Please design the leg-side half of an airtight bladder for a knee-straightening bellows. It works at 125 kPa, 150 at worst, inside a woven sleeve that takes the tension.

Datum: the knee axis is y, positive toward the leg; y = 0 is the bellows' middle. Angles run round the axis from the rear upward.
- Two end plates lie parallel to the planes at +50° and -64°, 7.45 mm outside them. They can be grooved up to 4.3 mm deep for a seam.
- An air fitting passes through each end at y = 0, 70 mm from the axis at the upper end and 65.5 mm at the lower. Stem 11.9 mm, inside flange 22 mm.
- The sleeve's folds start 41 to 48 mm from the axis and end at 118 to 138 mm, where its half width alternates between 16.5 and 32 mm.

The ends close by 100° and open by 15°. A second half closes the bladder. Skiing, down to -20 °C; 150 a year.

The half must hold air, follow a pleated sleeve and never carry its tension. I use 0.25 mm polyurethane film on a stretch knit, formed warm into a tray with the sleeve's own folds. It sits 0.9 mm inside the sleeve's side. Along each fold it stops 7 mm short of the sleeve's inner and outer walls; these zigzag, so square to them the gap is mostly 3 to 5 mm. The stretch lets it fill those gaps under pressure.

The seam is a flat outward flange, so it can be welded to the other half between flat jaws. The gap gives it room along the walls, where it is only 3 mm wide at its narrowest. At the ends it stands out 4 mm, into grooves of the end plates.

I put the seam at y = -12.5, not in the middle. The fittings' flanges reach 11 mm from the middle, so the seam clears them by more than 1 mm. This half therefore holds both 12 mm holes in unbroken film.

The part in CadQuery (millimetres):

```python
"""Inner bladder half."""

import math
import cadquery as cq

THIGH_ANGLE, SHANK_ANGLE = 50, -64
PLATE_Z = 14
PLATE_W = 66
PLATE_X = {"thigh": 40, "shank": 35.5}
CLAMP_T = 6
PORT_X = 30
COVER_T, CLOTH, FILM = 0.25, 0.3, 0.25  # knitted cover, sleeve of woven 420 den nylon, bladder of polyurethane film on a stretch knit
SLEEVE_Z = PLATE_Z - COVER_T - CLOTH / 2
CLAMP_Z = PLATE_Z - COVER_T - CLOTH - CLAMP_T
CREST, TROUGH, WAIST = (41, 138, 16.5), (48, 122, 32), (47.1, 137, 24.5)
PLEATS = [(THIGH_ANGLE, 44, 131, 24), (41, 46, 121, 29), *[(35 - 4.7 * k, *(TROUGH if k % 2 else CREST)) for k in range(8)], (-4, *WAIST),
          *[(-10.5 - 5.5 * k, *(CREST if k % 2 else TROUGH)) for k in range(7)], (-49, 41, 133, 17), (-55, 44, 118, 28.5), (SHANK_ANGLE, 41, 125, 24)]
FAN_Y, PLEAT_R = 23, 1.5 * CLOTH  # half width where the folds would meet; radius of a fold
BLADDER_INSET, BLADDER_ROOM, BLADDER_R = 0.9, 7, 0.8  # inside the sleeve's sides, and along each fold inside its gusset (the inner and outer walls); radius of its ridges
FIN_Y = -12.5
FIN_W = 4
PORT_HOLE = 12


def sin(angle):
    return math.sin(math.radians(angle))


def cos(angle):
    return math.cos(math.radians(angle))


def polar(r, angle):
    return r * cos(angle), r * sin(angle)


def radial(angle, side):
    """The plane along the knee axis at that angle; it faces larger angles with side 1, smaller ones with -1."""
    return cq.Plane(origin=(0, 0, 0), xDir=(cos(angle), 0, sin(angle)), normal=(-side * sin(angle), 0, side * cos(angle)))


ARM = {"thigh": radial(THIGH_ANGLE, 1), "shank": radial(SHANK_ANGLE, -1)}


def folds(shift=0):
    """The inner and the outer end of each fold in the sleeve's side toward the leg, both moved by shift toward the fold's middle."""
    x, z = polar(-SLEEVE_Z / sin((THIGH_ANGLE - SHANK_ANGLE) / 2), (THIGH_ANGLE + SHANK_ANGLE) / 2)
    apex, ends = cq.Vector(x, FAN_Y, z), []
    for angle, start, end, half in PLEATS:
        along = x * cos(angle) + z * sin(angle)
        near, far = (math.sqrt(along ** 2 - x ** 2 - z ** 2 + r ** 2) - along for r in (start, end))
        line = cq.Vector(cos(angle), (half - FAN_Y) / far, sin(angle))
        ends.append((apex + line * (near + shift), apex + line * (far - shift)))
    return ends


def sleeve_plan(shift=0):
    """The corners of the sleeve as seen along the knee axis: down the outer wall and up the inner one."""
    inner, outer = zip(*folds(shift))
    return [cq.Vector(p.x, 0, p.z) for p in (*outer, *reversed(inner))]


def lies_on(edge, a, b):
    """Whether both ends of the edge are on the line through a and b."""
    direction = (b - a).normalized()
    return all((p - a).cross(direction).Length < 0.01 for p in (edge.startPoint(), edge.endPoint()))


def pleated(inset, ridge_r):
    """All that lies between the sleeve's two pleated sides, that far inside the middle of their cloth; it reaches past the gusset all round. Its folds are rounded."""
    lines = folds(-CREST[0] + 8)
    normals = [(b - a).cross(c - a).normalized() for (a, b), (c, _) in zip(lines, lines[1:])]
    mitres = [(m + n) * (inset / (1 + m.dot(n))) for m, n in zip([normals[0], *normals], [*normals, normals[-1]])]
    lines = [[p - mitre for p in line] for line, mitre in zip(lines, mitres)]
    lines[0], lines[-1] = [[p + (p - q) * 0.2 for p, q in zip(lines[i], lines[j])] for i, j in ((0, 1), (-1, -2))]
    frames = [[a, b, cq.Vector(b.x, -b.y, b.z), cq.Vector(a.x, -a.y, a.z)] for a, b in lines]
    facets = [[a[k - 1], a[k], b[k], b[k - 1]] for a, b in zip(frames, frames[1:]) for k in range(4)]
    faces = [cq.Face.makeFromWires(cq.Wire.makePolygon(corners, close=True)) for corners in (frames[0], *facets, frames[-1])]
    ring = cq.Workplane("XZ", origin=(0, PLATE_W, 0)).circle(CREST[1] + 4).circle(CREST[0] - 4).extrude(2 * PLATE_W)
    room = cq.Workplane(obj=cq.Solid.makeSolid(cq.Shell.makeShell(faces))).intersect(ring)
    for first, radius in ((1, ridge_r - inset), (2, PLEAT_R + inset)):
        axes = [axis for a, b, c, d in frames[first:-1:2] for axis in ((a, b), (d, c))]
        room = room.edges().filter(lambda e: any(lies_on(e, *axis) for axis in axes)).fillet(radius)
    return room


def plan_outline(inset=0, rounded=False, shift=0):
    outline = cq.Wire.makePolygon(sleeve_plan(shift), close=True)
    if rounded:
        outline = outline.fillet2D(PLEAT_R, outline.Vertices())
    if inset:
        outline = outline.offset2D(-inset, "intersection")[0]
    return cq.Workplane("XZ").add(outline).toPending()


def trim(part, plane, z):
    """Takes away what lies more than z above the plane."""
    return part.cut(cq.Workplane(plane).workplane(offset=z).rect(600, 600).extrude(400))


def cut_back(part, z):
    """Trims the part where it lies more than z off the axis at either end."""
    for arm in ARM.values():
        part = trim(part, arm, z)
    return part


def bladder_room(wall):
    """What lies that far inside the bladder's face."""
    room = plan_outline(wall, True, BLADDER_ROOM).extrude(2 * PLATE_W).translate((0, PLATE_W, 0))
    room = room.intersect(pleated(BLADDER_INSET + wall, BLADDER_INSET + BLADDER_R))
    return cut_back(room, CLAMP_Z - wall)


def fin():
    """The flat flange of the half, with all that it rings."""
    flange = plan_outline(shift=BLADDER_INSET).extrude(-FILM).translate((0, FIN_Y, 0))
    return cut_back(flange, CLAMP_Z + FIN_W)


half = trim(bladder_room(0), "XZ", -FIN_Y).union(fin()).cut(bladder_room(FILM))

# the holes in the ends for the air port and the relief valve
for arm, plane in ARM.items():
    punch = cq.Workplane(plane).workplane(offset=CLAMP_Z - 2).moveTo(PLATE_X[arm] + PORT_X, 0).circle(PORT_HOLE / 2).extrude(4)
    half = half.cut(punch)

result = half
```
